The crank arm of a fishing reel folds for packing. This part joins it to the crank shaft. Origin: the axle's end face on the crank axis; x outward, z toward the knob.

- Shaft: hardened, 4 mm square, ending at x 6.4, with a 2 mm cross hole along z at x 3.4. It must never come loose.
- The part is drawn against the axle's end, a ring 7.4 mm outside and 5.35 mm inside.
- Hinge pin: 2.5 × 12 mm, grooved, along y at x 15.4, z 1.5.
- Arm tongue: 7.3 mm thick, 5.35 mm radius round the pin, then flats 5.6 mm to either side of the pin's centre; folds 90 degrees toward +z.
- Latch bolt in the arm: y 0.1 to 3.6, its top 3.8 mm below the pin's centre. Its underside slopes 9 degrees, from z −3.85 at x 9.3 to −4.4 at x 12.8. It may go 1.6 mm further in.
- Loads: 2,650 N mm about x; 700 N from the bolt.
- Wet, visible; 100,000 a year.

The joint to the shaft decides the process. I cast the fork in zinc directly round the shaft's end. The square carries the torque, and metal running through the cross hole locks the shaft lengthwise, with no pin or thread to loosen. Chrome protects and brightens it.

A round collar, 11.8 mm across, bears on the axle's end. Its face is flat to 8 mm across and then falls away, so it touches the ring over its whole 1 mm width. A flat of 5.8 mm would touch barely 0.2 mm of that. Beyond the collar the fork has a 7.5 mm slot for the tongue, between cheeks about 2.4 mm thick, drilled after casting for the grooved pin.

The floor of the slot holds a channel for the bolt. Its end slopes at the bolt's own 9 degrees, so the 700 N spreads over the whole wedge, some 12 mm² or 57 MPa. The pocket runs on for 1.6 mm, so the bolt can take up wear. A ramp leads the bolt in when the arm swings open, and a bevel supports the folded arm.

CAD program (FreeCAD, mm):

```python
"""Hinge fork. The origin lies on the crank axis, 16.6 mm inside the axle's end face: x here is the brief's x plus 16.6."""

from math import radians, tan

import FreeCAD as App
import Part
from FreeCAD import Vector

AXLE_X = 16.6
SQUARE = 4
SQUARE_R = 0.5
SQUARE_END = -14
ANCHOR_D = 2
ANCHOR_X = 20
SHAFT_END = 23
HINGE = Vector(32, 0, 1.5)
HINGE_D = 2.5
TONGUE_R = 5.6
TONGUE_HALF = 3.7
FORK_BEAD = 22.6, 24.6
PIN_EDGE, LATCH_GAP = 3.8, 0.03  # the tongue keeps 1.5 diameters round the hinge pin's centre
BOLT_TOP = HINGE.z - PIN_EDGE - LATCH_GAP
BOLT_END = 38.5
WEDGE = [(25.9, -3.85), (29.4, -4.4)]
TAKE_UP = 1.6
CHANNEL_Z = WEDGE[1][1] - 0.2


def polygon_face(points):
    return Part.Face(Part.makePolygon(points + points[:1]))


def side_prism(outline, y_start, y_end):
    """A prism along y over an outline of (x, z) points."""
    face = polygon_face([Vector(x, y_start, z) for x, z in outline])
    return face.extrude(Vector(0, y_end - y_start, 0))


def make_crank_shaft():
    """The square of the crank shaft, in its whole length."""
    length = SHAFT_END - SQUARE_END
    shaft = Part.makeBox(length, SQUARE, SQUARE, Vector(SQUARE_END, -SQUARE / 2, -SQUARE / 2))
    shaft = shaft.makeFillet(SQUARE_R, [e for e in shaft.Edges if abs(e.Length - length) < 1e-6])
    # the fork's zinc runs through this hole
    anchor = Part.makeCylinder(ANCHOR_D / 2, 6, Vector(ANCHOR_X, 0, -3))
    return shaft.cut(anchor)


def fork_slot():
    """The room for the arm's tongue; a ramp in its floor leads the bolt home."""
    length, width, height = 15, 2 * TONGUE_HALF + 0.1, 14
    draft = height * tan(radians(0.7))
    middle = HINGE.x - TONGUE_R - 0.05 + length / 2
    floor = HINGE.z - TONGUE_R - LATCH_GAP
    sections = []
    for z, grow in ((floor, 0), (floor + height, draft)):
        dx, dy = length / 2 + grow, width / 2 + grow
        corners = [
            Vector(middle - dx, -dy, z),
            Vector(middle + dx, -dy, z),
            Vector(middle + dx, dy, z),
            Vector(middle - dx, dy, z),
        ]
        sections.append(Part.makePolygon(corners + corners[:1]))
    slot = Part.makeLoft(sections, True)
    channel = Part.makeBox(
        BOLT_END + 2 - (WEDGE[0][0] + 1),
        TONGUE_HALF + 0.15,
        BOLT_TOP - CHANNEL_Z,
        Vector(WEDGE[0][0] + 1, -0.1, CHANNEL_Z),
    )
    ramp = side_prism([*WEDGE, (HINGE.x - 1.5, CHANNEL_Z), (WEDGE[0][0], CHANNEL_Z)], -5, 5)
    # bevel on which the folded arm rests
    bevel = side_prism([(26.4, 6.2), (26.4, 9), (24.9, 9)], -TONGUE_HALF, TONGUE_HALF)
    return slot.fuse(channel).cut(ramp).fuse(bevel)


def bolt_pocket():
    (tip, z), heel = WEDGE
    floor = tip - TAKE_UP, z + TAKE_UP * (z - heel[1]) / (heel[0] - tip)
    return side_prism(
        [floor, heel, (heel[0], BOLT_TOP + 0.4), (floor[0], BOLT_TOP + 0.3)],
        -0.1,
        TONGUE_HALF + 0.05,
    )


def fork_block(start, end, grow=0):
    wide, top = 6.1 + grow, 7.9 + grow
    length = 18
    outline = [(wide + 0.3, 0), (wide, top), (-wide, top), (-wide - 0.3, 0), (-wide, -wide), (wide, -wide)]
    part = polygon_face([Vector(start - 1, y, z) for y, z in outline]).extrude(Vector(length, 0, 0))
    for z, radius in ((top, 1.8), (-wide, 4)):
        edges = [
            e for e in part.Edges
            if abs(e.Length - length) < 1e-6 and abs(e.CenterOfMass.z - z) < 1e-6
        ]
        part = part.makeFillet(radius, edges)
    ends = side_prism(
        [(start, 0), (start + 0.3, -9), (end - 0.3, -9), (end, 0), (end - 0.3, 9), (start + 0.3, 9)],
        -8,
        8,
    )
    return part.common(ends)


cast = False

rim_x = AXLE_X + 0.15
axle = polygon_face([
    Vector(AXLE_X, 0, 0),
    Vector(AXLE_X, 4, 0),
    Vector(rim_x, 5.9, 0),
    Vector(24, 5.9, 0),
    Vector(24, 0, 0),  # flat over the whole of the axle's end
]).revolve(Vector(0, 0, 0), Vector(1, 0, 0), 360)
rim = [e for e in axle.Edges if all(abs(v.X - rim_x) < 1e-6 for v in e.Vertexes)]
axle = axle.makeFillet(0.5, rim)

fork = (
    fork_block(23.2, 38.5)
    .fuse(fork_block(*FORK_BEAD, grow=0.4))
    .fuse(axle)
    .cut(fork_slot())
    .cut(bolt_pocket())
    .cut(make_crank_shaft())
)
if not cast:
    fork = fork.cut(Part.makeCylinder(HINGE_D / 2, 14, HINGE - Vector(0, 7, 0), Vector(0, 1, 0)))

result = fork.removeSplitter()
Part.show(result)
```
